This piece joins a robot fingertip to its knuckle shaft and must let the bending load be measured by strain gauges. z runs from the knuckle's axis to the tip, x along that axis, y to the finger's back.

- Shaft: hexagon 4.82 across flats, corners Ø5.1. Free length from x -1.8 (collar) to 3.1 (gear). From 3.57 off the axis outward, the gear's teeth stand forward to x 2.3; its pinion's teeth come within 3.7 of the axis.
- Fixed bearing ears beside the joint reach 7.4 from the axis. The link swings ±90°, and the link before it ends 9.4 from the axis.
- Shell: Ø17, bore Ø14.4, from z 9.2, bore depth to z 24. M1.6 screws, 2.5 long with their heads seated at x ±8, enter from both x sides at z 15 and 21.
- A Ø1.59 lead bush, parallel to z, at x -3.5, y 4.7.
- Gauges, 2 × 2.4 mm, on the faces across y.
- Tip loads at z 45: 8 N closing, 57 N sideways.
- 30 a year.

The gauges want strain and the side load wants strength, so the neck between shaft and shell decides the piece. It is 4.4 mm thick along y and 3.6 mm wide. The closing load gives about 29 MPa there, or 0.04 % strain, which a gauge reads well. The side load gives about 250 MPa, half of what 7075 yields at.

The neck stays straight for some 3 mm, enough for a 2.4 mm gauge. Seen along x, its inside corners have a 1.3 mm radius for the cutter. Where its x faces meet boss and flange, the corners have a 0.5 mm radius, cut by an end mill with rounded corners, for the side load's 250 MPa runs into the one at the boss. With the 0.1 mm or so that a plain end mill leaves, the stress there would rise about 2.5 times, past yield; 0.5 mm holds the peak to some 400 MPa, and clears the gear's teeth.

At the shaft, a boss of 3.45 mm radius holds a broached hexagon, 0.02 mm under the shaft's size, so that it presses on without play. Beyond the neck, a Ø17 flange from z 7.7 to 9.2 clears the ears by 0.3 mm and closes the shell. It also holds the lead bush. Two arms, 6.8 mm wide, reach into the shell to z 23.5, where each of its screws engages 1.7 mm of thread.

The part in build123d (millimetres):

```python
"""Tip connector."""

from functools import cache
from math import acos, atan2, ceil, cos, hypot, pi, radians, sin, tan
from typing import NamedTuple
from build123d import *

INCH = 25.4
SLIP = 0.04  # off a spigot that locates; on a seat that is bonded with retaining compound
SHIM, PRELOAD_SHIM = 0.2, 0.3  # nominal; each shim is chosen at assembly, in steps of 0.02
THREAD_PITCH = {1.6: 0.35, 2: 0.4, 2.5: 0.45, 3: 0.5, 4: 0.7, 6: 1}
DRILL_POINT = 140
FORK_THREAD = 2.9


class Bevel(NamedTuple):
    """A straight bevel gear about z with its cone apex at the origin and a tooth gap on +x. Tooth counts"""

    module: float
    teeth: int
    mate: int
    face: float
    backlash: float
    land: float = 0  # width of a gap's flat floor, where the roots are rounded up from it to the flanks

    @property
    def cone(self):
        return atan2(self.teeth, self.mate)

    @property
    def reach(self):
        return self.module * hypot(self.teeth, self.mate) / 2

    @property
    def toe(self):
        return 1 - self.face / self.reach

    def point(self, height, scale=1.0):
        """(r, z) at a height in modules above the pitch cone; scale is 1 at the heel."""
        h = height * self.module
        return scale * (self.reach * sin(self.cone) + h * cos(self.cone)), scale * (self.reach * cos(self.cone) - h * sin(self.cone))

    def on_end(self, z, scale=1.0):
        """Where the teeth's end cone passes z."""
        return (scale * self.reach - z * cos(self.cone)) / sin(self.cone), z

    @property
    def front(self):
        return ceil(self.point(-DEDENDUM, self.toe)[1] * 10 + 0.4) / 10

    @property
    def back(self):
        return ceil(self.point(-DEDENDUM)[1] * 10 + 0.4) / 10

    def rim(self, dished=True):
        """The blank's outline over the teeth, from the front face to the back."""
        return [self.on_end(self.front, self.toe)] * dished + [self.point(ADDENDUM, self.toe), self.point(ADDENDUM), self.on_end(self.back)]

    def flank(self, count=3):
        """(half gap, height in modules) at the heel: the root corner, then the involute from its base circle outward."""
        pitch = self.reach * tan(self.cone)
        base, root, top = pitch * cos(PRESSURE), pitch - DEDENDUM * self.module, pitch + (ADDENDUM + 0.15) * self.module
        start = max(base, root + 0.2 * self.module)
        spots = []
        for r in [root] + [start + (top - start) * k / (count - 1) for k in range(count)]:
            roll = acos(min(base / r, 1))
            half = (pi * self.module + self.backlash) / (4 * pitch) + tan(roll) - roll - tan(PRESSURE) + PRESSURE
            spots.append((r * sin(half), (r * cos(half) - pitch) / self.module))
        return spots


PRESSURE, ADDENDUM, DEDENDUM = radians(20), 0.85, 1.15  # stub teeth, free of undercut
IP_WHEEL = Bevel(0.6, 18, 12, 1.8, 0.05)
FINGER_BEARING = (3 / 16 * INCH, 3 / 8 * INCH, INCH / 8)  # R166ZZ, shielded, 272 N static
BORE_EDGE = 0.2
HEXAGON = 4.8
EAR_THICK = 2.9
PRELOAD = 0.12
PAIR_SLEEVE = (1.2, 1.8)
SQUEEZE = 0.2


class Joint(NamedTuple):
    gap: float  # centre plane to an ear
    corners: float  # across the shaft's hexagon
    rounded: float  # radius in the corners of the hubs' hexagons
    collar: float
    entry: float  # centre plane to the leads' sleeve
    sleeve: tuple
    bend: float  # radius of the leads' turn into the bore
    loop: float  # radius of their bends outside
    tuck: float = 0  # their loop starts so far inside the liner, to clear the next finger
    bearing: tuple = FINGER_BEARING  # the one beside the wheel
    shim: float = SHIM  # between the wheel and that bearing
    hub: float = 0  # the wheel's seat runs on by so much toward it

    @property
    def face(self):
        """Centre plane to an ear's outside."""
        return self.gap + EAR_THICK

    @property
    def fixed(self):
        """Centre plane to the bearing beside the wheel."""
        return self.wheel_back + self.shim

    @property
    def thrust(self):
        """Centre plane to the thrust plate, and to the shaft's right end."""
        return self.fixed + self.bearing[2]

    @property
    def sprung(self):
        """Centre plane to the other bearing."""
        return self.face - FINGER_BEARING[2] + PRELOAD

    @property
    def wheel_back(self):
        return self.face - FINGER_BEARING[2] - SHIM + self.hub

    @property
    def shoulder(self):
        """Centre plane to the collar's outer face."""
        return self.sprung - PRELOAD_SHIM

    @property
    def mouth(self):
        """Centre plane to the shaft's left end."""
        return self.face + PRELOAD

    @property
    def entry_d(self):
        return self.sleeve[1] - SQUEEZE

    @property
    def bore_end(self):
        """Centre plane to where the wider bore ends."""
        return self.entry - self.entry_d / 2 - BORE_EDGE


IP = Joint(5.6, 5.1, 1.3, 6.8, 3.5, PAIR_SLEEVE, 1.9, 2.1)


class Connector(NamedTuple):
    ring: float  # radius of the boss
    neck: float  # half its thickness, across the joint's axis
    wide: float  # half its width, along the joint's axis
    boss: float  # where the boss meets the wheel
    base: float
    crotch: float
    end: float
    fork: float  # half the fork's width
    inside: float  # centre plane to an arm
    d: float
    screws: tuple
    gauge: float  # the middle of the gauges, on the neck's straight part


TIP_D = 17
TIP_SEAT = 14.4
TIP_START = 7.7
SHELL_START = 9.2
TIP_FORK = Connector(3.45, 2.2, 1.8, IP_WHEEL.front, TIP_START, 11, 23.5, 3.4, 4.9, TIP_SEAT - SLIP, (15, 21), 4.6)
CUTTER_R, CROTCH_R = 1.3, 1.5  # radii of inside corners: the neck's, seen along x, and those between the arms, seen along y
SIDE_R, SINK = 0.5, 0.02  # radius where the neck's x faces meet boss and flange; these rounds end so far inside both, to join them cleanly
LEAD_HOLE = 1.5
LEAD_HOLE_AT = (-IP.entry, 4.7)
UP, DOWN = (Align.CENTER, Align.CENTER, Align.MIN), (Align.CENTER, Align.CENTER, Align.MAX)


def level(z, up=True):
    """A plane across z that looks up or down, with x and y of the piece."""
    return lambda x, y: Location((x, y, z), (0 if up else 180, 0, 0))


def cheek(x):
    """A plane across x that looks outward, with y and z of the piece."""
    return lambda y, z: Location((x, y, z), (0, 90 if x > 0 else -90, 0))


def places(face, points):
    return Locations(*[face(*p) for p in points])


def hole(d, depth, lead=0.0, point=False):
    """A hole from each current location, with a lead-in and the drill's point if asked for."""
    Cylinder(d / 2, depth, align=DOWN, mode=Mode.SUBTRACT)
    if lead:
        Cone(d / 2, d / 2 + lead, lead, align=DOWN, mode=Mode.SUBTRACT)
    if point:
        with Locations((0, 0, -depth)):
            Cone(0, d / 2, d / 2 / tan(radians(DRILL_POINT / 2)), align=DOWN, mode=Mode.SUBTRACT)


def blind_thread(d, depth):
    hole(d, depth)
    hole(d - THREAD_PITCH[d], depth + 2 * THREAD_PITCH[d], point=True)


def outline(points, plane=Plane.XY, rounded=0.0):
    with BuildSketch(plane) as sketch:
        with BuildLine():
            Polyline(*points, close=True)
        make_face()
        if rounded:
            fillet(sketch.vertices(), rounded)
    return sketch.sketch


def hexagon(across, plane, rounded=0.0):
    with BuildSketch(plane) as sketch:
        RegularPolygon(across / 2, 6, major_radius=False)
        if rounded:
            fillet(sketch.vertices(), rounded)
    return sketch.sketch


def across_x(x):
    """A sketch plane across x whose own x runs along the finger."""
    return Plane((x, 0, 0), x_dir=(0, 0, 1), z_dir=(1, 0, 0))


def gauged_neck(c):
    """The neck and the ring about the shaft: first the x faces with their rounds, then the outline seen along x."""
    top, step = c.base + SINK, c.ring - SINK
    with BuildPart() as part:
        with BuildSketch(Plane.XZ) as sides:
            Rectangle(2 * c.wide, 2 * top)
            with Locations((0, top)):
                Rectangle(4 * c.wide, 1, align=(Align.CENTER, Align.MIN))
            fillet([v for v in sides.vertices() if abs(abs(v.X) - c.wide) < 0.01 and v.Y > 0], SIDE_R)
        extrude(amount=c.d / 2, both=True)
        with BuildSketch(Plane.XZ) as shoulder:
            Rectangle(c.wide, c.gauge, align=(Align.MIN, Align.MIN))
            Rectangle(c.wide + 2 * SIDE_R, step, align=(Align.MIN, Align.MIN))
            fillet([v for v in shoulder.vertices() if abs(v.X - c.wide) < 0.01 and abs(v.Y - step) < 0.01], SIDE_R)
        revolve(axis=Axis.X)
        with BuildSketch(across_x(-c.boss)) as neck:
            Circle(c.ring)
            Rectangle(c.base, 2 * c.neck, align=(Align.MIN, Align.CENTER))
            with Locations((c.base, 0)):
                Rectangle(1, 2 * c.fork + 2, align=(Align.MIN, Align.CENTER))
            fillet([v for v in neck.vertices() if abs(abs(v.Y) - c.neck) < 0.01], CUTTER_R)
            with Locations((c.base, 0)):
                Rectangle(2, 2 * c.fork + 4, align=(Align.MIN, Align.CENTER), mode=Mode.SUBTRACT)
        extrude(amount=2 * c.boss, mode=Mode.INTERSECT)
    return part.part


def connector(c, joint, flange=0.0):
    """Ring boss, gauged neck and fork."""
    neck = gauged_neck(c)
    with BuildPart() as part:
        with BuildSketch(Plane.XY.offset(c.base)):
            Circle(c.d / 2)
            Rectangle(c.d, 2 * c.fork, mode=Mode.INTERSECT)
        extrude(amount=c.end - c.base)
        slot = [(-c.inside, c.crotch), (c.inside, c.crotch), (c.inside, c.end + 3), (-c.inside, c.end + 3)]
        extrude(outline(slot, Plane.XZ, CROTCH_R), c.fork, both=True, mode=Mode.SUBTRACT)
        if flange:
            with Locations((0, 0, c.base)):
                Cylinder(flange / 2, SHELL_START - c.base, align=UP)
            with places(level(SHELL_START), [LEAD_HOLE_AT]):
                hole(LEAD_HOLE, SHELL_START - c.base)
        add(neck)
        with BuildSketch(across_x(c.wide)):
            Circle(c.ring)
        extrude(amount=c.boss - c.wide)
        extrude(hexagon(HEXAGON, across_x(-c.wide), joint.rounded), c.wide + c.boss, mode=Mode.SUBTRACT)
        for side in (-1, 1):
            for z in c.screws:
                with places(cheek(side * c.d / 2), [(0, z)]):
                    blind_thread(1.6, FORK_THREAD) if z < c.crotch else hole(1.6, c.d / 2 - c.inside)
    return part.part


@cache
def make_tip_connector():
    return connector(TIP_FORK, IP, TIP_D)


result = make_tip_connector()
```
